A robot's waist turns on a hollow reducer, and this part leads a 44 mm cable bundle up through it while keeping the reducer's grease away from the cables; 120 are needed a year. Measured upward from its seat on the underside of the fixed base, it passes a 70.06 mm bore from 0 to 13 mm, which has a 30° lead-in and must be grease-tight, then clears a rotating 73 mm bore from 20 to 71 mm and a 71.5 mm one from 71 to 84 mm, and finally carries the lip of a 70 mm shaft seal at 87 to 95 mm. That seal comes down over the upper end unseen and turns through 340° at up to 210°/s, while the seat offers a 104 mm recess with four M5 threads, 8 mm deep, on an 86 mm circle.

The tube has to be a seal track, a grease wall and a smooth cable duct at once, so I turn it in one piece from C45 hollow bar. Turning alone does not make the seal track: the tool's feed spiral can carry grease past the lip, and soft C45 wears under it and is easily scratched as the tube slides up through the base's bore. So I have the outside from 85 to 106 mm above the seat induction hardened to at least 45 HRC and then plunge-ground to 70 h11, free of lead, at Ra 0.2 to 0.8 µm. That track starts 2 mm below the seal and reaches up to the end's taper, so the lip also slides down to its place on ground steel. It costs each tube two more operations after turning. The outside is 70 mm for the seal and the base's bore, which leaves 0.75 mm to the tightest rotating part. A 62 mm bore gives the bundle 9 mm all round and leaves a 4 mm wall.

A 100 mm flange, 6 mm thick, takes the four M5 screws from below. A groove 5 to 8.4 mm above the seat holds a 2.5 mm O-ring. Its 66.2 mm root squeezes the ring by about 23% and leaves 2.1 mm of wall.

The tube ends at 112 mm, 17 mm above the seal. Because the seal goes on blind, the last 6 mm taper by 2.25 mm a side, about 20°, so that the lip opens without folding.

CAD program (FreeCAD, mm):

```python
"""Cable tube."""

from math import cos, radians, sin

import FreeCAD as App
import Part
from FreeCAD import Vector

LEAD = 0.5  # lead-in chamfer of seats and spigots
SEAL_LEAD = (2.25, 6)  # radial rise and length of the cone over which a buried lip seal goes on, DIN 3760
CLEARANCE = {3: 3.4, 4: 4.5, 5: 5.5, 6: 6.6, 8: 9, 10: 11, 12: 13.5, 16: 18}


def polar(r, angle):
    return r * cos(radians(angle)), r * sin(radians(angle))


def spaced(count, first=0):
    return [first + k * 360 / count for k in range(count)]


def half_section(points):
    points = [Vector(r, 0, z) for r, z in points]
    return Part.Face(Part.makePolygon(points + points[:1]))


BASE_H = 166
BASE_DECK = 22
DECK_SEAT = BASE_H - BASE_DECK + 2
TUBE_D, TUBE_BORE, TUBE_FLANGE, TUBE_PCD, TUBE_TOP = 70, 62, 100, 86, 258
TUBE_GROOVE = (66.2, 5, 8.4)

start, end = -6, TUBE_TOP - DECK_SEAT
d, z0, z1 = TUBE_GROOVE
# The seal's track, from 85 to 106, is induction hardened to at least 45 HRC, then plunge-ground to 70 h11, free of lead, Ra 0.2 to 0.8
CABLE_TUBE = [
    # flange
    (TUBE_FLANGE / 2 - LEAD, start),
    (TUBE_FLANGE / 2, start + LEAD),
    (TUBE_FLANGE / 2, -LEAD),
    (TUBE_FLANGE / 2 - LEAD, 0),
    (TUBE_D / 2, 0),
    # groove
    (TUBE_D / 2, z0),
    (d / 2, z0),
    (d / 2, z1),
    (TUBE_D / 2, z1),
    # seal's lead-in
    (TUBE_D / 2, end - SEAL_LEAD[1]),
    (TUBE_D / 2 - SEAL_LEAD[0], end),
    # bore
    (TUBE_BORE / 2 + LEAD, end),
    (TUBE_BORE / 2, end - LEAD),
    (TUBE_BORE / 2, start + LEAD),
    (TUBE_BORE / 2 + LEAD, start),
]
TUBE_HOLES = [
    Part.makeCylinder(CLEARANCE[5] / 2, 8, Vector(*polar(TUBE_PCD / 2, a), start - 1))
    for a in spaced(4, 45)
]

tube = half_section(CABLE_TUBE).revolve(Vector(0, 0, 0), Vector(0, 0, 1), 360)
tube = tube.cut(TUBE_HOLES)

result = tube
Part.show(result)
```
